Carries a servo's motion along a glider's boom to the elevator. Points are given as x left of centre, y aft of the nose, z up from the skid under the tail, at neutral.
- Servo arm: 1.5 mm thick, with a 1.1 mm hole along x at 34, 326, 38.8. The arm can be lifted off to hook the rod in.
- Elevator end: a swivelling clamp with a 1.2 mm hole along y at 14.4, 876, 37, and a set screw. Neutral is set here.
- Guide sleeve: 2 mm bore, straight, glued to the boom, its axis from 29.6, 372, 39 to 15.4, 827, 37.5.
- Travel 6.8 mm each way; push and pull up to 17 N with the servo stalled.
- Outdoors, damp grass.
- 20,000 a year.

The two holes ask for a 1 mm wire, and damp grass for stainless, so I bend it from 301 spring wire.

The question is whether so thin a wire can push. Free over its whole 534 mm run it would buckle at about 0.3 N. The sleeve leaves only 49 mm free at the tail, or 56 mm at full aft travel, and there it stands π² × 190,000 × 0.049 / 56² = 29 N, more than the 17 N.

At the servo a Z-bend with a 6 mm cross leg hooks through the arm and needs no clip. Its bends have a 2 mm radius on the centre line. The run then slants inward by 1.8°, and a gentle kink of 20 mm radius, 16 mm ahead of the clamp, turns the end straight aft. The wire goes 8 mm past the clamp's middle, which leaves length for setting neutral. Both ends are chamfered to thread through sleeve and clamp.

The part in build123d (millimetres):

```python
"""Elevator pushrod. Origin in the middle of the servo arm's hole; x aft, y down, z inward from the left side."""

import math
from build123d import *

SOLE_Z = 68
WING = [
    (42, 261, 455, SOLE_Z, SOLE_Z, 23), (490, 278, 438, SOLE_Z, SOLE_Z, 17), (530, 281, 435, 70, 70, 16),
    (570, 287, 431, 78, 79, 15), (605, 299, 426, 90, 92, 14), (635, 316, 421, 107, 109, 13),
    (660, 338, 415, 127, 129, 11), (676, 361, 408, 143, 144, 9), (682, 377, 403, 148, 149, 7), (685, 388, 399, 151, 151, 4)]  # the tips have a degree of wash-out, and stall last
AILERON_CHORD = 25
AILERON_HORN_X = 163
AILERON_SERVO_AHEAD = 72  # of the hinge
TAIL_Z = 56
ELEVATOR_Y = 876
ELEVATOR_HORN_X = 10.5
RUDDER_Y = 854
RUDDER_HORN_Z = 77
GRIP = 6
HORN_T = 1.6
HORN_HOLES = (11, 16)
WIRE_D, WIRE_R, Z_BEND, Z_TAIL, WIRE_END, WIRE_CHAMFER = 1, 2, 3, 6, 8, 0.2
CLAMP_WIRE_Z = 3
TAIL_SERVO_Y, TAIL_SERVO_Z, TAIL_WIRE_X = 326, 50, 31
RUDDER_BEND, RUDDER_BEND_R = (-13, 720, 45), 600  # the rudder's sleeve sweeps up out of its groove toward the horn
SERVO_9G = dict(l=22.8, w=12.2, ears=32.3, ear_t=2.5, pitch=27.8, hole=2, up=6.8, down=15.9, axis=6.1, collar=11.6, collar_h=4, spline=4.8, spline_h=3, screw=2)
HUB_FLOOR = 1.2
ARM_T = 1.5
ARM_HOLES = (8.6, 11.2, 13.7, 16.2)


def bent(corners, radii):
    """A path through corners, each rounded by its radius."""
    edges, here = [], corners[0]
    for before, corner, after, r in zip(corners, corners[1:], corners[2:], radii):
        a, b = (corner - before).normalized(), (after - corner).normalized()
        cut = r * math.tan(math.radians(a.get_angle(b)) / 2)
        edges += [Edge.make_line(here, corner - a * cut), Edge.make_tangent_arc(corner - a * cut, a, here := corner + b * cut)]
    return Wire([*edges, Edge.make_line(here, corners[-1])])


SWEEP = math.atan2(WING[0][2] - WING[1][2], WING[1][0] - WING[0][0])
AILERON_Y = WING[0][2] - (AILERON_HORN_X - WING[0][0]) * math.tan(SWEEP) - AILERON_CHORD
AILERON_HINGE = {s: Plane((s * AILERON_HORN_X, AILERON_Y, SOLE_Z), (s * math.sin(SWEEP), math.cos(SWEEP), 0), (0, 0, -1)) for s in (1, -1)}
ELEVATOR_HINGE = Plane((ELEVATOR_HORN_X, ELEVATOR_Y, TAIL_Z - GRIP / 2), (0, 1, 0), (0, 0, -1))
RUDDER_HINGE = Plane((-GRIP / 2, RUDDER_Y, RUDDER_HORN_Z), (0, 1, 0), (-1, 0, 0))
SURFACES = {
    "left aileron": (AILERON_HINGE[1], HORN_HOLES[1], 1, ARM_HOLES[1], 20),
    "right aileron": (AILERON_HINGE[-1], HORN_HOLES[1], -1, ARM_HOLES[1], 20),
    "elevator": (ELEVATOR_HINGE, HORN_HOLES[1], 1, ARM_HOLES[1], 25),
    "rudder": (RUDDER_HINGE, HORN_HOLES[1], -1, ARM_HOLES[1], 25)}
CLAMP_SHOULDER = HORN_T / 2 + 0.1
WIRE_V = CLAMP_SHOULDER + CLAMP_WIRE_Z
spline_top = lambda s: s["up"] + s["collar_h"] + s["spline_h"]
ARM_MID = spline_top(SERVO_9G) + HUB_FLOOR - ARM_T / 2
SERVO_SUNK = SERVO_9G["w"] / 2 + 0.2


def spot(frame, *local):
    return frame.from_local_coords(local)


def clamp_frame(name):
    frame, hole, side, _, _ = SURFACES[name]
    return Plane(spot(frame, 0, side * CLAMP_SHOULDER, hole), frame.x_dir, frame.y_dir * side)


def servo_frame(name):
    """Origin on the underside of the ears, z along the output, x toward the lead's end."""
    frame, _, side, _, _ = SURFACES[name]
    if "aileron" in name:
        return Plane(spot(frame, -AILERON_SERVO_AHEAD, side * (WIRE_V - Z_BEND - ARM_MID), -SERVO_SUNK), -frame.x_dir, frame.y_dir * side)
    return Plane((side * (TAIL_WIRE_X + Z_BEND - ARM_MID), TAIL_SERVO_Y, TAIL_SERVO_Z), (0, 1, 0), (side, 0, 0))


def arm_frame(name):
    """The servo's frame, turned so that x points down along the arm."""
    return Plane(servo_frame(name).origin, (0, 0, -1), servo_frame(name).z_dir)


def arm_pin(name):
    return spot(arm_frame(name), SURFACES[name][3], 0, ARM_MID)


def rod_corners(name):
    """A pushrod's corners in the aircraft, from the tail of its Z-bend to its end behind the clamp."""
    out, pin, clamp = servo_frame(name).z_dir * Z_BEND, arm_pin(name), spot(clamp_frame(name), 0, 0, CLAMP_WIRE_Z)
    if "aileron" in name:
        way = (clamp - pin - out).normalized()
        return [pin - out - way * Z_TAIL, pin - out, pin + out, clamp + way * WIRE_END]
    aft = Vector(0, 1, 0)
    tail = [Vector(RUDDER_BEND), clamp - aft * 12] if name == "rudder" else [clamp - aft * 16]
    return [pin + out - aft * Z_TAIL, pin + out, pin - out, *tail, clamp + aft * WIRE_END]


def rod_frame(name):
    """x along the rod where it passes through its clamp, z along the cross leg of its Z-bend."""
    corners = rod_corners(name)
    return Plane(arm_pin(name), (corners[-1] - corners[-2]).normalized(), (corners[2] - corners[1]).normalized())


def rod_path(name):
    return [rod_frame(name).to_local_coords(p) for p in rod_corners(name)]


def rod_radii(name):
    """Centre-line radius of each bend: tight in the Z, wide in the kinks."""
    return [WIRE_R, WIRE_R] + {"elevator": [10 * WIRE_R], "rudder": [RUDDER_BEND_R, 10 * WIRE_R]}.get(name, [])


name = "elevator"

corners = rod_path(name)
with BuildPart() as rod:
    with BuildSketch(Plane(corners[0], z_dir=corners[1] - corners[0])):
        Circle(WIRE_D / 2)
    sweep(path=bent(corners, rod_radii(name)))
    chamfer(rod.faces().filter_by(GeomType.PLANE).edges(), WIRE_CHAMFER)

result = rod.part
```
